An oven door on a bench instrument turns on two upright pins, and this part backs up the lower one where it stands in the base, a painted steel sheet 2 mm thick. Measured from the pin's axis, the base's front edge lies 4.5 mm ahead, its side flange 8 mm to the left and the door's face 10 mm ahead; the pin is a hardened dowel of 5 x 12 mm that reaches 4 mm below the sheet, and the bench is 28 mm below it. The base also has a front flange, 6 to 8 mm ahead of the pin, whose left end lies 5 mm left of the pin; from that end to 17 mm right of the pin it is cut away for this part, down to 7 mm below the sheet. The door weighs about 30 N and a hand may lean on its free edge with 50 N, which makes 80 N down and about 75 N sideways at the pin; 1,000 are needed a year.

Two millimetres of sheet are too short a seat for a pin that is pushed sideways with 75 N just above it. I add a 6 mm plate under the sheet, so the pin is gripped over 2 mm in the base and 4 mm in the plate.

The plate is laser cut from S235, which welds readily to the base, and measures 20 x 23 mm. It reaches 5 mm left of the pin, clear of the side flange, and 9 mm ahead of it, just behind the door's face. Most of it lies behind the base's edge, where there is room to weld. The corners are rounded to 3 mm because the front of the plate shows.

The hole is 4.98 mm for a press fit. It is reamed through plate and base together after welding, since two holes made apart wouldn't line up once the weld has pulled. Paint follows the welding.

The model, in CadQuery:

```python
"""Hinge leaf. Welded under the base; the lower door pin's hole is reamed through both.
x = 0 is the base's left side, y = 0 the door's face and z = 0 the bench; y runs to the rear, and the pin's axis is at x = 10, y = 10."""

import cadquery as cq

BASE_TOP = 30
BASE_T = 2
DOOR_PIN = (10, 10)
LEAF_X = (5, 25)
LEAF_Y = (1, 24)
LEAF_T = 6
UNDER_BASE = BASE_TOP - BASE_T

leaf = (
    cq.Workplane("XY", origin=(LEAF_X[0], LEAF_Y[0], UNDER_BASE - LEAF_T))
    .box(LEAF_X[1] - LEAF_X[0], LEAF_Y[1] - LEAF_Y[0], LEAF_T, centered=False)
    .edges("|Z")
    .fillet(3)
    .faces(">Z")
    .workplane(origin=(*DOOR_PIN, UNDER_BASE))
    .hole(4.98)
)

result = leaf
```
